A camera gimbal of 8.5 kg hangs from an aircraft by a quick release. This is the half that stays on the gimbal; one person pushes it up into a slit collar.

Heights are from the collar's underside:
- Collar bore 36, 31.5 deep, with a 3.5 mm slit in front that sets the heading.
- A sprung 4 mm latch pin enters from behind at 14.
- The M5 bolt that closes the collar crosses in front at 8, its axis 17.5 from the centre. If it is slack, the gimbal must still not fall.
- Below, at -9, lies the pan drive's flange, 60 across. It has a 26.95 mm register, and four M3 threads on a 50 mm circle, 20° anticlockwise of the cross axis seen from above.
- Four M3 heads stand within 12.3 mm of the centre, and a video lead passes between them.
- Hard landing: 250 N down and 20 N m of bending.
- 20 a year.

It must find its way in, catch by itself and carry a bending load, so I make it a long hollow plug, turned from 6061-T6.

The journal is 35.95 for the 36 bore. Its top 7 mm taper to 29, so it enters without aiming. The 27 mm bore fits the flange's register and clears the screw heads. As a tube of 35.95 x 27 it sees 20 N m / 3,110 mm³, about 6 MPa. The notch for the closing bolt cuts the section to about 2,650 mm³, which makes up to 7.5 MPa there; 6061-T6 yields at about 240.

A cross hole of 4.5 behind takes the latch pin, and a pressed 3 mm key in front runs in the slit. The closing bolt lies in a notch 5.4 high and about 3 deep, with 0.05 to its floor. If the clamp is slack, the notch's upper edge lands on the bolt. About 1.45 mm of wall stays behind the notch.

The 60 mm flange is 4 thick. A 42 mm shoulder above it seats on the collar and leaves 2 mm over the M3 heads.

The model, in OpenSCAD:

```openscad
// Release spigot. z = 0 is its lower face, on the pan drive's flange, 9 below the collar's underside; the front is -y.

$fn = 96;
eps = 0.01;

CLEAR_3 = 3.4;
PIN_PRESS = 0.02;
LEAD = 0.4;  // lead-in chamfers
TOAD_D = 36;
TOAD_H = 40;
TOAD_SEAT = 31;
TOAD_BORE = 27;
TOAD_FLANGE_D = 60;
TOAD_FLANGE_T = 4;
TOAD_CIRCLE = 50;
TOAD_CLOCK = 20;
TOAD_SHOULDER_D = 42;
TOAD_TIP_D = 29;
TOAD_CONE = 7;
CATCH_Y = -17.5;
CATCH_Z = 8;
CATCH_NOTCH = 5.4;
CATCH_PLAY = 0.05;
LATCH_Z = 14;
LATCH_HOLE = 4.5;
KEY_Z = 20;

TOAD_R = TOAD_D / 2 - 0.025;
TOAD_SHOULDER = TOAD_H - TOAD_SEAT;
// Points are (radius, z): the outside rising, the inside falling.
TOAD_OUT = [
    [TOAD_FLANGE_D / 2, 0],
    [TOAD_FLANGE_D / 2, TOAD_FLANGE_T - 0.5],
    [TOAD_FLANGE_D / 2 - 0.5, TOAD_FLANGE_T],
    [TOAD_SHOULDER_D / 2, TOAD_FLANGE_T],
    [TOAD_SHOULDER_D / 2, TOAD_SHOULDER],
    [TOAD_R, TOAD_SHOULDER],
    [TOAD_R, TOAD_H - TOAD_CONE],
    [TOAD_TIP_D / 2, TOAD_H]
];
TOAD_IN = [
    [TOAD_BORE / 2, TOAD_H],
    [TOAD_BORE / 2, LEAD],
    [TOAD_BORE / 2 + LEAD, 0]
];
TOAD_NOTCH_Z = TOAD_SHOULDER + CATCH_Z;

// A hole from the origin, against z.
module hole(d, depth) {
    translate([0, 0, -depth - eps])
        cylinder(d = d, h = depth + 2 * eps);
}

difference() {
    rotate_extrude($fn = 192)
        polygon(concat(TOAD_OUT, TOAD_IN));

    // the release bolt lies in this notch, so that a slack clamp cannot drop the gimbal
    translate([-TOAD_D / 2, CATCH_Y + 2.5 + CATCH_PLAY - 10, TOAD_NOTCH_Z - CATCH_NOTCH / 2])
        cube([TOAD_D, 10, CATCH_NOTCH]);

    for (k = [0:3])
        rotate([0, 0, TOAD_CLOCK + 90 * k])
            translate([TOAD_CIRCLE / 2, 0, TOAD_FLANGE_T])
                hole(CLEAR_3, TOAD_FLANGE_T);

    for (h = [[1, LATCH_Z, LATCH_HOLE], [-1, KEY_Z, 3 - PIN_PRESS]])
        translate([0, h[0] * TOAD_D / 2, TOAD_SHOULDER + h[1]])
            rotate([-90 * h[0], 0, 0])
                hole(h[2], TOAD_D / 2);
}
```
